Two struts rise from a vehicle's front cross beam and meet at a ball joint, one leaning from ahead and one from behind. The beam is too narrow for them, so each needs a foothold beyond it. From the beam's centre, its faces are 50 mm ahead and behind, and its top is 25 mm up. The front strut is a 25 mm tube, leaning 13 degrees, that lands centred 137 mm out at the level of the beam's top. The rear one has a lug that stands from 107 to 155 mm out at the same level. When the vehicle stalls against a kerb, each foot brings 4.1 kN up or down and 0.95 kN along. Other tubes pass 57 mm to either side. Forty footholds a year, one design for both ends.

The foothold is a short cantilever, with a lever of 87 mm from the beam's face to the strut. That makes 357 N m, and the push along the top adds 24. A closed section suits this, and also any twist from a strut welded slightly off centre.

I choose 50 × 50 × 3 mm box tube in S235, which is as high as the beam, so the tops lie flush and the strut's mitre needs no packing. Its section modulus is about 7.8 cm³, giving 49 MPa. Half its width is 25 mm, well clear of the neighbouring tubes. It is sawn square, 110 mm long, and ends 160 mm from the beam's centre. That leaves about 10 mm for the weld beyond the tube's foot and 5 mm beyond the lug, so one length serves both ends.

The part in build123d (millimetres):

```python
"""Beam stub. It lies level in use; here z runs outward along it, from the beam's centre at z = 0."""

import math
from build123d import *

def sin(angle):
    return math.sin(math.radians(angle))


def cos(angle):
    return math.cos(math.radians(angle))


def box_stock(w, h, wall):
    return {"type": "box", "w": w, "h": h, "wall": wall, "r": 2 * wall}


BEAM_W = 60
YOKE_W = 100
YOKE_H = 50
STUB_TUBE = box_stock(YOKE_H, YOKE_H, 3)
STUB_END = 160


def profile(stock):
    with BuildSketch() as section:
        wall = stock.get("wall")
        if "d" in stock:
            Circle(stock["d"] / 2)
            if wall:
                Circle(stock["d"] / 2 - wall, mode=Mode.SUBTRACT)
        elif stock["type"] == "box":
            RectangleRounded(stock["w"], stock["h"], stock["r"])
            RectangleRounded(stock["w"] - 2 * wall, stock["h"] - 2 * wall, stock["r"] - wall, mode=Mode.SUBTRACT)
        else:
            Rectangle(stock["w"], wall, align=Align.MIN)
            Rectangle(wall, stock["h"], align=Align.MIN)
    return section.sketch


stock = STUB_TUBE
start = YOKE_W / 2
end = STUB_END
start_mitre = 0
end_mitre = 0

with BuildPart() as length:
    extrude(Pos(0, 0, start - BEAM_W) * profile(stock), end - start + 2 * BEAM_W)
    split(bisect_by=Plane((0, 0, start), z_dir=(-sin(start_mitre), 0, cos(start_mitre))))
    split(bisect_by=Plane((0, 0, end), z_dir=(sin(end_mitre), 0, -cos(end_mitre))))

result = length.part
```
